Eight equal axles on the trailing bogie of a food cart carry six rail guide rollers and two running wheels, each on a 5 x 16 x 5 bearing; that makes 12,000 a year. From the face of the 3 mm plate that holds it, the near side of the bearing is 19 mm away, and on the rollers the lane lies 9 mm beyond that side; the plate has a 7.2 mm hole and takes an M5 screw from its other face. A knock on the rail puts 150 N across the bearing's middle, the floor is mopped daily, and a fitter must be able to change a bearing with hand tools.

Hexagon bar gives the fitter something to hold while the screw is tightened, and costs no milling. I use 12 mm stainless 303, which turns well and stands mopping without plating.

A 7 mm spigot, 2.5 mm long, centres the post in the plate. It is shorter than the plate is thick, so the M5 screw pulls the hexagon's face hard against it. The knock tips the post with 150 x 21.5 = 3.2 N m. Over the 6 mm half-width that asks 540 N of the screw.

At the other end an 8 mm shoulder touches only the bearing's inner ring. The 4.99 mm journal lets the bearing slide on by hand, and a groove behind it takes a small circlip. Bending at the journal's root is 150 x 2.5 / 12.2 = 31 MPa.

The tip ends 7 mm past the shoulder, which leaves 2 mm to the lane.

The model, in CadQuery:

```python
"""Short post."""

import math
import cadquery as cq

PLATE_T = 3
ROLLER_Z = 9
POST_FLATS = 12
POST_SHOULDER, POST_SPIGOT, POST_TIP = (8, 2.5), (7, 2.5), 7
IDLER_TOP = 31
POST_THREAD = 11
B625 = (5, 16, 5)
CLIP5 = (4.8, 0.7, 0.6, 1.1, 2.5)
POST_JOURNAL = 4.99
SHORT_POST = IDLER_TOP - PLATE_T - ROLLER_Z
FAR = 400


def tan(angle):
    return math.tan(math.radians(angle))


def section(*points):
    """The half section of a turned piece, from radius and height."""
    return cq.Workplane("XZ").polyline(points).close()


def tapped(size, depth):
    """A blind tapped hole down from z = 0: the thread, and the tap drill three pitches further."""
    pitch = {3: 0.5, 4: 0.7, 5: 0.8}[size]
    core, end = (size - pitch) / 2, depth + 3 * pitch
    half = section((0, 0), (0, -end - core / tan(70)), (core, -end), (core, -depth), (size / 2, -depth), (size / 2, 0))
    return half.revolve(360, (0, 0, 0), (0, 1, 0))


def post_journal():
    """From the tip to the corners of the hexagon. The bearing's shoulder lies at z = 0."""
    journal, (shoulder, high), r = POST_JOURNAL / 2, POST_SHOULDER, POST_FLATS / 2 + 1
    return [(journal - 0.3, -POST_TIP), (journal, 0.3 - POST_TIP), (journal, 0), (shoulder / 2, 0), (shoulder / 2, high), (r, high + 1)]


def post_spigot(length):
    """From the tapped end to the corners of the hexagon. The spigot locates the post in its plate."""
    r, end = POST_SPIGOT[0] / 2, length + POST_SPIGOT[1]
    return [(r - 0.3, end), (r, end - 0.3), (r, length), (POST_FLATS / 2 + 1, length)]


CLIP_Z = -B625[2] - 0.05 - CLIP5[1]


def ring(bore, outside, height, start=0):
    return cq.Workplane("XY", origin=(0, 0, start)).circle(outside / 2).circle(bore / 2).extrude(height)


length = SHORT_POST

end = length + POST_SPIGOT[1]
hexagon = cq.Workplane("XY").polygon(6, POST_FLATS / math.cos(math.radians(30))).extrude(FAR, both=True)

result = (
    section((0, -POST_TIP), *post_journal(), *post_spigot(length)[::-1], (0, end))
    .revolve(360, (0, 0, 0), (0, 1, 0))
    .intersect(hexagon)
    .cut(ring(CLIP5[0], POST_FLATS, CLIP5[1], CLIP_Z))
    .cut(tapped(5, POST_THREAD).translate((0, 0, end)))
)
```
